Each arm of a small posed robot swings on one of these pins, 400 a year. The datum is the plane where the pin leaves the knuckle that carries it.

Into the knuckle there is a 4 mm hole, 7.8 mm deep. Another pin's tail, 2.52 mm thick, crosses it at right angles 5.5 mm in, and has to be joined to this pin so that the arm's load goes straight from one to the other. On the other side the pin turns in the shoulder's 4 mm H8 bore, which starts 0.3 mm from the datum and ends at 10.5 mm. A 2.5 × 1 mm O-ring, squeezed by a quarter, brakes it. A 1 mm cross pin in the shoulder, 1.75 mm beside the axis and 8.2 mm from the datum, keeps it in. A finger's push at the hand bends the pin by up to 580 N mm, most at the bore's mouth.

Bending peaks at the bore's mouth, so the pin keeps its full 3.96 mm there: 580 / 6.1 mm³ = 95 MPa. The O-ring's groove is only 2.5 mm across, and at the mouth it would see 580 / 1.53 = 379 MPa. It therefore lies deep in the bore, at 5.7 to 7.1 mm.

The pin is turned from 7075-T6, light and with a yield of 503 MPa, at one diameter over its 17.8 mm length. The retaining groove, 2.2 mm across at 7.65 to 8.8 mm, clears the cross pin and leaves a 1.2 mm land to catch it.

After turning, a 2.5 mm hole is drilled and reamed across the shank, 5.5 mm from the datum. The 2.52 mm tail is a press fit in it, which locks the pin in the knuckle against turning and pulling out. The hole leaves only 0.73 mm of metal on each side. The tail fills it, but this is the section to watch in a load test.

CAD program (build123d, mm):

```python
"""Swing pin."""

from build123d import *

GAP = 0.3  # between the faces of two links
SMALL_D, LARGE_D = 4, 6.5  # reamed bores: in neck and arms; in shoulder turn, hips and knees
RUN_PLAY = 0.04  # off the pin's diameter
JOURNAL_L, SWING_L = 6.3, 10
GLAND = 0.75
RING_Z, RING_W = {SMALL_D: 2, LARGE_D: 1.6}, 1.4  # where the ring's groove begins, and its width
SWING_RING_Z = RING_Z[SMALL_D] + SWING_L - JOURNAL_L  # on the long swing pin it lies near the tip, where the pin bends least
CROSS_D = {SMALL_D: 1, LARGE_D: 1.5}
CROSS_IN, CROSS_PLAY = 0.25, 0.15  # their axis lies so far inside the bore; along their groove and over its floor
TIP_LAND = 1.2
LEAD_IN = 0.3
SHANK_L = 7.8
TAIL_D = 2.5
BLOCK = 12
LIFT_X = 11.8  # from the middle of the shoulder block
KNUCKLE_X0 = BLOCK / 2 + GAP - LIFT_X


def groove_d(d):
    return d - 2 * GLAND


def cross_groove_d(d):
    return d - CROSS_D[d] - 2 * (CROSS_IN + CROSS_PLAY)


def grooves(d, ring_z, length=None):
    """(from z, to z, diameter) of a journal's grooves: the ring's and, where it has a free end, the cross pin's."""
    found = [(ring_z, ring_z + RING_W, groove_d(d))]
    if length:
        found.append((length - TIP_LAND - CROSS_D[d] - CROSS_PLAY, length - TIP_LAND, cross_groove_d(d)))
    return found


def turned_pin(steps, cuts):
    """A pin of steps (from z, to z, diameter), less its grooves, chamfered at both ends."""
    with BuildPart() as pin:
        with BuildSketch(Plane.XZ):
            for z0, z1, d in steps:
                with Locations((0, z0)):
                    Rectangle(d / 2, z1 - z0, align=Align.MIN)
            for z0, z1, d in cuts:
                with Locations((d / 2, z0)):
                    Rectangle(d, z1 - z0, align=Align.MIN, mode=Mode.SUBTRACT)
        revolve(axis=Axis.Z)
        ends = pin.edges().filter_by(GeomType.CIRCLE).sort_by(Axis.Z)
        chamfer([ends[0], ends[-1]], LEAD_IN)
    return pin.part


SWING_PIN = [(-SHANK_L, SWING_L, SMALL_D - RUN_PLAY)], grooves(SMALL_D, SWING_RING_Z, SWING_L)

with BuildPart() as pin:
    add(turned_pin(*SWING_PIN))
    with Locations((0, 0, KNUCKLE_X0)):
        Cylinder(TAIL_D / 2, SMALL_D, rotation=(90, 0, 0), mode=Mode.SUBTRACT)

result = pin.part
```
